- Seals the seam between two links of a robot arm, one of which may turn against the other.
- Datum: the port's end face, z = 0, with +z toward the next link.
- The port has a neck 87 mm in diameter and 9 long behind that face.
- The next link's flat face lies at z = 0.3 and turns at up to 180°/s.
- Eight countersunk screws sit flush in the neck at z = −4.5. They are driven once both links are together, and only then can the seal go on.
- A rubber band of 88 mm bore closes over the neck. From z = −7.2 backward it has an inner bead, which can push the seal forward.
- Splash water and milk outside; no grease, and no lubrication on site.
- 9,000 a year.

The links are already joined when this ring goes on, so a closed ring would have to stretch over the arm. I split it instead: a strip is cut from skived PTFE tape and set round, and its ends butt with 0.1 mm between them. A technician can change it the same way.

PTFE runs dry. At 180°/s and 44 mm radius the edge slides at 0.14 m/s.

The strip is 0.5 mm thick, which just fills the space between the 87 mm neck and the 88 mm band. It reaches from z = −7.6 to the next link's face at 0.3, so it is 7.9 mm wide. The last 0.4 mm stands into the band's rubber bead. That squeeze presses the front edge against the turning face and takes up wear. The ring also covers the screw heads.

The part in build123d (millimetres):

```python
"""Slide ring large. The face seal of a seam. It is split, so that it goes round the neck after the screws without being stretched."""

import math
from dataclasses import dataclass
from build123d import *

SHOULDER_OFFSET = 120
SEAM_GAP = 0.3  # between a housing and the port that turns against it
BAND_T, SLIDE_RING_T = 1, 0.5
BEAD_H = 1.8
RING_SQUEEZE, RING_SPLIT = 0.4, 0.1  # the slide ring stands so deep in the bead, which presses it on the next link's face; its ends butt
BULKHEAD = 3
BEARING_W = 5
LOCK_T = 1.5
PRELOAD_H = 1
SEAL_W = 3
TUBE_BEARING_W = 3
TAB_BEND = 2
BUNDLE_D = 3.2
SHIELD_T = 2.5
SHIELD_PILOT = 1.5
SHIELD_FLOOR = 1
COLLAR_H = 1.5
STAR_T = 1.2
SHIM_T = 0.5
CIRCLIP_T = 1
CIRCLIP_LAND = 1.1
WAVE_H = 2.8
RING_H = 2.9
RING_HUB = 0.4
PLATE_POST = 11
PLATE_T = 2
BOARD_POST = 8
BOARD_T = 1.6


@dataclass(frozen=True)
class Size:
    """One size of joint. Its origin is where the port's axis meets the joint's; +z is toward the cap, +x toward the port.
    Only z_bead, like the ring itself, is measured from the port's end face, with +z toward the next link."""

    name: str
    radius: float
    out: float  # to the housing's output end
    port: float  # to the port's face
    top: float  # to the cap's crown
    rim: float  # to the sloping rim, on the axis
    slope: float
    post_r: float
    band: float
    screw_at: float  # from the port's face to its screws, 1.5 diameters at least
    seam_r: float  # bore of the port
    seam_screws: tuple  # count, thread, length
    cap_post: float
    web: float  # from the output end to the ring gear
    flange_t: float
    gear: tuple  # frame size, outside, ring gear and pitch diameters, length, tooth width
    roller: float  # of the crossed roller bearing
    gear_screws: tuple  # count, thread, length, grip, circle, angle of the first
    output_screws: tuple  # count, circle
    sockets: tuple  # places of the board's sockets: x and the three y of the port's row, x and the two y of the bore's row
    motor: tuple  # outside diameter, stack, end winding, stator bore, rotor bore, slots, poles

    neck_r = property(lambda j: j.radius - BAND_T - SLIDE_RING_T)
    collar_r = property(lambda j: j.seam_r + 1)
    mouth_r = property(lambda j: max(j.gear[1] / 2, j.collar_r) + 0.4)
    spigot = property(lambda j: j.flange_t - j.web - SEAM_GAP)
    z_bead = property(lambda j: BEAD_H - j.band)
    stator_r = property(lambda j: j.motor[0] / 2)
    shield_r = property(lambda j: j.post_r + 3.5)
    board_r = property(lambda j: j.post_r + 3.8)
    board_flat = property(lambda j: j.radius - 11.5)
    lane_x = property(lambda j: j.radius - 6.5)
    tab_x = property(lambda j: j.lane_x - BUNDLE_D / 2 - PLATE_T - TAB_BEND)
    z_face = property(lambda j: -j.out - SEAM_GAP)
    z_ring = property(lambda j: -j.out + j.web)
    z_preload = property(lambda j: j.z_ring - BEARING_W - PRELOAD_H)
    z_seal = property(lambda j: j.z_preload - SEAL_W)
    z_end = property(lambda j: j.z_ring - j.flange_t)
    z_seat = property(lambda j: j.z_ring + j.gear[4])
    z_floor = property(lambda j: j.z_seat + BULKHEAD)
    z_stack = property(lambda j: j.z_floor + 1 + j.motor[2])
    z_sleeve = property(lambda j: j.z_stack + j.motor[1] + j.motor[2] + 1 + SHIELD_PILOT)
    z_shield = property(lambda j: j.z_sleeve + SHIELD_T)
    z_collar = property(lambda j: j.z_shield - SHIELD_FLOOR)
    z_lock = property(lambda j: j.z_collar - BEARING_W - LOCK_T)
    z_star = property(lambda j: j.z_collar + COLLAR_H)
    z_circlip = property(lambda j: j.z_star + STAR_T + WAVE_H + 2 * SHIM_T)
    z_encoder = property(lambda j: j.z_circlip + CIRCLIP_T + CIRCLIP_LAND)
    z_plate = property(lambda j: j.z_shield + PLATE_POST)
    z_deck = property(lambda j: j.z_plate + PLATE_T)
    z_board = property(lambda j: j.z_deck + BOARD_POST)
    z_boss = property(lambda j: j.z_board + BOARD_T + j.cap_post)
    z_output = property(lambda j: j.z_plate + TUBE_BEARING_W + RING_HUB)
    tube_l = property(lambda j: j.z_output + RING_H - j.z_end)


LARGE = Size("large", radius=45, out=58, port=SHOULDER_OFFSET - 58 - SEAM_GAP, top=54, rim=33.5, slope=16, post_r=37.5, band=9, screw_at=4.5,
             seam_r=40, seam_screws=(8, 3, 8), cap_post=20, web=4, flange_t=14, gear=(17, 80, 60, 43.2, 26.5, 6.5), roller=3.5,
             gear_screws=(12, 3, 25, 19.5, 74, 15), output_screws=(12, 54), sockets=(26.5, (12.6, -1, -12.2), -21, (4.6, -9)), motor=(60, 12, 4.5, 43, 33, 18, 20))


def section(points):
    """Half a section about z, from corners (r, z) or (r, z, radius)."""
    with BuildSketch(Plane.XZ) as sketch:
        Polygon(*[p[:2] for p in points], align=None)
        for r, z, radius in (p for p in points if len(p) == 3):
            fillet(sketch.vertices().sort_by_distance((r, z, 0))[0], radius)
    return sketch.sketch


def sleeve(inner_r, outer_r, low, high):
    return [(inner_r, low), (outer_r, low), (outer_r, high), (inner_r, high)]


def ring_angle(j):
    return 360 - math.degrees(RING_SPLIT / j.neck_r)


j = LARGE

with BuildPart() as ring:
    revolve(section(sleeve(j.neck_r, j.neck_r + SLIDE_RING_T, j.z_bead - RING_SQUEEZE, SEAM_GAP)), Axis.Z, ring_angle(j))

result = ring.part
```
